Design the end piece that closes each end of a robot's shoulder beam and gives an arm its mounting face. The beam is a square steel tube, 80 x 80 x 4 mm with 8 mm corner radii. Against the outer face comes a round plate of 180 mm, centred on the beam's axis. It is held by four M8 screws on a 60 mm circle at 45° to the beam's sides, which enter up to 11 mm, and located by two 6 mm dowels on a 100 mm circle, above and below the axis, which enter 10 mm. A stretched arm loads the face with 180 N m of bending or 140 N m of twist. Both faces of a beam must be parallel and their dowels in line. The robot works outdoors; 40 pieces a year.

This is a flat disc of S235, cut by laser and welded to the beam. Welding pulls it out of true, so facing, tapping and reaming wait until both ends are on. Then the two faces come out parallel, with their dowel holes in line.

- **Diameter 124 mm:** the tube's rounded corners reach 53 mm from the axis, which leaves almost 9 mm all round for the weld.
- **Thickness 11 mm when faced:** the M8 screws use the whole depth. If the plate tilts about the disc's edge, 180 N m pulls the most loaded screw with about 0.9 kN, little for an M8.
- **Dowel holes on 100 mm:** they lie outside the tube, with 7 mm between hole and tube wall for the weld.
- **Centre hole 20 mm:** it vents the beam, which would otherwise be shut.

The part in OpenSCAD (millimetres):

```openscad
// Beam end, drawn with x vertical and z out of the beam. Both are faced, tapped and reamed in line after welding.

$fn = 96;

BEAM_END_D = 124;
BEAM_END_T = 11;
BEAM_END_PCD = 60;
BEAM_PIN_PCD = 100;
FOOT_DOWEL = 6;
eps = 0.01;

module ring_of(pcd, count, start = 0) {
    for (k = [0 : count - 1])
        rotate([0, 0, start + 360 * k / count])
            translate([pcd / 2, 0])
                children();
}

module beam_end_blank() {
    difference() {
        circle(d = BEAM_END_D, $fn = 192);
        circle(d = 20); // vent
    }
}

module bore(d, depth) {
    translate([0, 0, -eps])
        cylinder(d = d, h = depth + 2 * eps);
}

difference() {
    linear_extrude(BEAM_END_T)
        beam_end_blank();
    ring_of(BEAM_END_PCD, 4, 45)
        bore(8, BEAM_END_T);
    ring_of(BEAM_PIN_PCD, 2)
        bore(FOOT_DOWEL, BEAM_END_T);
}
```
